Two upright ribs, 600 a year, brace the torso of a small robot and carry its removable waist plate. Heights are from the shoulder axis, depths forward from the back plate's front face.

The back plate has an upright slot 7.3 × 1.9 mm centred at -17 mm. The chest plate, 1.6 mm thick with its rear face at 29.45 mm, has an upright slot 1.9 mm wide from -5.9 to -19.2 mm and ends at -22.5 mm. A servo's underside lies above the rib at -7 mm. The waist plate, 1.6 mm thick, leans back 11° towards its top. Its rear face passes through depth 24.95, height -20; from there its top edge is 6 mm up the plate, and a slot 1.9 mm wide begins 1 mm down. It comes from below and must pull off by hand. Cable bundles cross between 5 and 16 mm depth and reach up to -22 mm.

One routed plate of 1.6 mm FR4 can be rib, hook and spring together, so nothing here needs a screw.

The front nose passes through the chest's slot and drops 3.8 mm over its lower rim. A hump then lies 0.2 mm under the servo, so once the servo is in, the nose can't rise and unhook. A 7 mm tab plugs into the back plate, and an arch at -18.5 mm leaves the cables free.

For the waist plate there is a leaning fork, 1.9 mm wide, with a spring finger 14 mm long and 1.6 mm wide behind it. Its barb, 0.65 mm high once rounded, snaps into the plate's slot. The fork's play takes 0.3 mm, so the finger bends 0.35 mm. That needs about 7 N and gives some 120 MPa at its root, which FR4 bears. The barb's flanks are 25° for going on and 50° for holding.

CAD program (FreeCAD, mm):

```python
"""Torso rib. Hooks into the chest and plugs into the back plate. The waist plate slides up into its fork, and the leg leads pass its arch.
In the sketch x runs to the back, from a zero 3.45 behind the back plate's front face, and y is the height from the shoulder axis."""

import math
import FreeCAD as App
import Part
from FreeCAD import Vector

T = 1.6                     # FR4, all plates
PLAY = 0.3                  # in slots and windows: the sheet strays by 0.16, a routed edge by 0.1
SLOT = T + PLAY
ROUTER_R = 0.6              # corners of a routed outline, and the reliefs in its slots
COTTER_D = 2.5
BARB_HOLD, BARB_LEAD = 50, 25       # flanks of a barb in degrees: it goes on lightly, and a firm pull takes it off
SERVO_L = 28.5
SERVO_W = 14.0
SERVO_MID = 6.25            # output axis to the middle of the body
EAR_PITCH = 36.0
EAR_HOLES = (SERVO_MID - EAR_PITCH / 2, SERVO_MID + EAR_PITCH / 2)
BODY_SEAT = SERVO_L / 2 + 0.05                  # middle of the body to a plate that an ear passes through
CHEST_Y = -34.5                                     # front face of the chest plate: screws of COTTER_D in the servos' front ears lie against it
SHOULDER_Y = CHEST_Y - COTTER_D / 2 - EAR_HOLES[0]
BACK_Y = SHOULDER_Y + SERVO_MID + BODY_SEAT + T     # rear face
CHEST_FOOT = -22.5
RIB_TOP = -10.3
RIB_NOSE = 3.0
RIB_LAP = -18.7
RIB_TAB_Z = -17.0
RIB_TAB_W = 7.0
WAIST_Y, WAIST_Z, WAIST_LEAN = -28.4, -20.0, 11     # its rear face, where it goes behind the chest
WAIST_TOP, WAIST_BRIDGE = 6.0, 7.0                  # behind the chest
SPRING_W, SPRING_L, SPRING_GAP, SPRING_BARB = 1.6, 14.0, 1.3, 0.8       # a rib's spring finger, which catches under the bridge


def turned(origin, angle, points):
    """Points of a frame that lies at origin, turned by angle."""
    c, s = math.cos(math.radians(angle)), math.sin(math.radians(angle))
    return [(origin[0] + c * x - s * y, origin[1] + s * x + c * y) for x, y in points]


def line(a, b):
    return Part.LineSegment(Vector(*a), Vector(*b)).toShape()


def arc(a, b, c):
    return Part.Arc(Vector(*a), Vector(*b), Vector(*c)).toShape()


def outline(corners):
    """Edges of an open line with every corner between its ends rounded as the router leaves it."""
    points = [Vector(x, y, 0) for x, y in corners]
    edges = []
    start = points[0]
    for before, corner, after in zip(points, points[1:], points[2:]):
        a = (before - corner).normalize()
        b = (after - corner).normalize()
        half = a.getAngle(b) / 2
        p = corner + a * (ROUTER_R / math.tan(half))
        q = corner + b * (ROUTER_R / math.tan(half))
        middle = corner + (a + b).normalize() * (ROUTER_R / math.sin(half) - ROUTER_R)
        edges += [line(start, p), arc(p, middle, q)]
        start = q
    edges.append(line(start, points[-1]))
    return edges


def lap_slot(at, length=30.0):
    """Open slot of a cross lap: its floor is at the given point, with reliefs, and it runs out along -y."""
    x, y = at
    left, right = x - SLOT / 2, x + SLOT / 2
    neck, end = y - 2 * ROUTER_R, y - length
    return Part.Face(Part.Wire([
        line((left, y, 0), (right, y, 0)),
        arc((right, y, 0), (right + ROUTER_R, y - ROUTER_R, 0), (right, neck, 0)),
        line((right, neck, 0), (right, end, 0)),
        line((right, end, 0), (left, end, 0)),
        line((left, end, 0), (left, neck, 0)),
        arc((left, neck, 0), (left - ROUTER_R, y - ROUTER_R, 0), (left, y, 0)),
    ]))


def tab(width, length, at):
    """Edges of a tab that stands along +x from an edge at the given point.
    Reliefs at the roots of the tab, so that its shoulders seat."""
    x, y = at
    low, high = y - width / 2, y + width / 2
    lower = arc((x, low - 2 * ROUTER_R, 0), (x - ROUTER_R, low - ROUTER_R, 0), (x, low, 0))
    upper = arc((x, high, 0), (x - ROUTER_R, high + ROUTER_R, 0), (x, high + 2 * ROUTER_R, 0))
    return [lower] + outline([(x, low), (x + length, low), (x + length, high), (x, high)]) + [upper]


def barb(height):
    """Corners of a barb that stands along -x on an edge that runs along -y; its steep flank comes first."""
    steep, gentle = (height / math.tan(math.radians(angle)) for angle in (BARB_HOLD, BARB_LEAD))
    return [(0, 0), (-height, -steep), (0, -steep - gentle)]


on_waist = lambda *points: turned((WAIST_Y, WAIST_Z), -WAIST_LEAN, points)
catch, under_servo = WAIST_TOP - WAIST_BRIDGE - 0.45, -SERVO_W / 2 - 0.2
tip, slit, floor = catch + 1.1, SPRING_W + SPRING_GAP, WAIST_TOP + 0.25
nose = [(CHEST_Y, RIB_TOP), (CHEST_Y - RIB_NOSE, -15), (CHEST_Y - RIB_NOSE, CHEST_FOOT)]
fork = on_waist((-SLOT, -2.8), (-SLOT, floor), (0, floor), (0, tip + SPRING_GAP), (slit, tip + SPRING_GAP))
finger = on_waist((slit, tip - SPRING_L), (SPRING_W, tip - SPRING_L), (SPRING_W, tip), (0, tip), *turned((0, catch), 0, barb(SPRING_BARB)))
foot = on_waist((0, tip - SPRING_L - 3), (slit + 3.5, tip - SPRING_L - 3), (slit + 3.5, 0))
shoulder = RIB_TAB_W / 2 + 2 * ROUTER_R             # middle of the tab to the far side of a relief
arch = [(-20, -18.5), (-9, -18.5), (-7, -24), (BACK_Y - T, -24), (BACK_Y - T, RIB_TAB_Z - shoulder)]
back = [(BACK_Y - T, RIB_TAB_Z + shoulder), (BACK_Y - T, RIB_TOP)]
hump = [(-21, RIB_TOP), (-24, under_servo), (-29, under_servo), (CHEST_Y + T + 1, RIB_TOP)]     # the servo keeps the nose hooked

edges = outline(back + hump + nose + fork + finger + foot + arch)
edges += tab(RIB_TAB_W, T, (BACK_Y - T, RIB_TAB_Z))
part = Part.Face(Part.Wire(edges)).extrude(Vector(0, 0, T))
slot = lap_slot((CHEST_Y + T - SLOT / 2, RIB_LAP)).extrude(Vector(0, 0, T))

result = part.cut(slot)
Part.show(result)
```
